Empty round bottles, 63 mm across with straight sides up to 126 mm, leave a turning disc for a conveyor belt, and one fence must peel them off the disc and then guide their rear side. With x from the pick-up bottle's centre toward the disc and y back from the lane's edge, the fence keeps beyond x 45, hangs from 14 mm rods behind it at x 225 and 670, and ends over the disc (centre 941, 549.5) about 70 mm inside its wall of radius 503; belt and disc surfaces are level within 1 mm. Two M3 screws, 13 mm apart in height and the lower one 16 mm above the belt, hold a thin spring strip 10 mm from its tip, where a jam presses with 20 N; 12 a year, wiped daily.

One strip does both jobs without a joint for bottles to catch on. It is 4 mm 304, 57 mm high, laser-cut flat and then bent. It hangs 5 mm above the belt and meets the bottles on their straight sides.

The straight part runs 885 mm from x 54. There it turns back by 55° round an inside radius of 32 mm and goes on for 140 mm. That puts the tip at radius 433 over the disc, 70 mm from the wall.

The 4 mm thickness holds the M3 threads and gives the rods something to be welded to. From the last rod to the tip is 400 mm, so a 20 N jam gives 8000 / 152 = 53 MPa. The tip then moves 7 to 15 mm, depending on how firmly the rods hold, and springs back. The edges along both faces are broken by 0.3 mm, because hands clear jams here. The strip's four corners are rounded by 5 mm in the laser cutting, because a square one would keep a sharp edge across the thickness that can cut those hands.

CAD program (CadQuery, mm):

```python
"""Rear guide. Its end reaches over the disc and peels the bottles off.

The pick-up bottle's centre is at x = 214 here, y = 0 is the lane's edge, and z = 0 is the guide's lower edge, 5 above the belt.
GUIDE_Z and LEAF_Z are heights above the floor, where the belt is at 935.
"""

import math
import cadquery as cq

GUIDE_T = 4
GUIDE_Z = (940, 997)
GUIDE_X = (268, 1215)
SCRAPER_X, SCRAPER_ANGLE, SCRAPER_L, SCRAPER_R = 1153, 55, 140, 32
LEAF_Z = (945, 970)
LEAF_FOOT = 18
LEAF_HOLES, LEAF_BACK = [(11, 6), (11, 19)], LEAF_FOOT + 3  # along and down the leaf; from the scraper's tip
EDGE_BREAK = 0.3  # on the cut edges of sheets that a hand meets
CORNER_R = 5  # of the strip's four corners; at the tip it ends level with the leaf's lower edge
HEIGHT = GUIDE_Z[1] - GUIDE_Z[0]


def polar(r, angle):
    return r * math.cos(math.radians(angle)), r * math.sin(math.radians(angle))


def on_scraper(along, depth):
    """The point (x, y) that far along the scraper from its bend, and that deep under its outer face."""
    out = polar(SCRAPER_R + GUIDE_T - depth, SCRAPER_ANGLE - 90)
    run = polar(along, SCRAPER_ANGLE)
    return SCRAPER_X + out[0] + run[0], GUIDE_T + SCRAPER_R + out[1] + run[1]


# A strip on edge along x that bends toward y at its end
guide = (
    cq.Workplane("XY")
    .moveTo(GUIDE_X[0], 0)
    .lineTo(SCRAPER_X, 0)
    .tangentArcPoint(on_scraper(0, 0), relative=False)
    .lineTo(*on_scraper(SCRAPER_L, 0))
    .lineTo(*on_scraper(SCRAPER_L, GUIDE_T))
    .lineTo(*on_scraper(0, GUIDE_T))
    .tangentArcPoint((SCRAPER_X, GUIDE_T), relative=False)
    .lineTo(GUIDE_X[0], GUIDE_T)
    .close()
    .extrude(HEIGHT)
)

# the edges across the thickness, before there are holes
guide = guide.edges().filter(lambda e: e.Length() < 2 * GUIDE_T).fillet(CORNER_R)

# the outline on both faces, without the edges across the thickness and the full-height lines where the bend starts and ends
guide = (
    guide.edges()
    .filter(lambda e: e.Length() > GUIDE_T + 1 and abs(e.Length() - HEIGHT) > 1)
    .chamfer(EDGE_BREAK)
)

# the leaf's screw holes, from the scraper's outer face
scraper_face = cq.Plane(
    origin=(*on_scraper(0, 0), 0),
    xDir=(*polar(1, SCRAPER_ANGLE), 0),
    normal=(*polar(1, SCRAPER_ANGLE - 90), 0),
)
result = (
    guide.copyWorkplane(cq.Workplane(scraper_face))
    .pushPoints([(SCRAPER_L - LEAF_BACK + x, LEAF_Z[1] - GUIDE_Z[0] - z) for x, z in LEAF_HOLES])
    .hole(3, GUIDE_T)
)
```
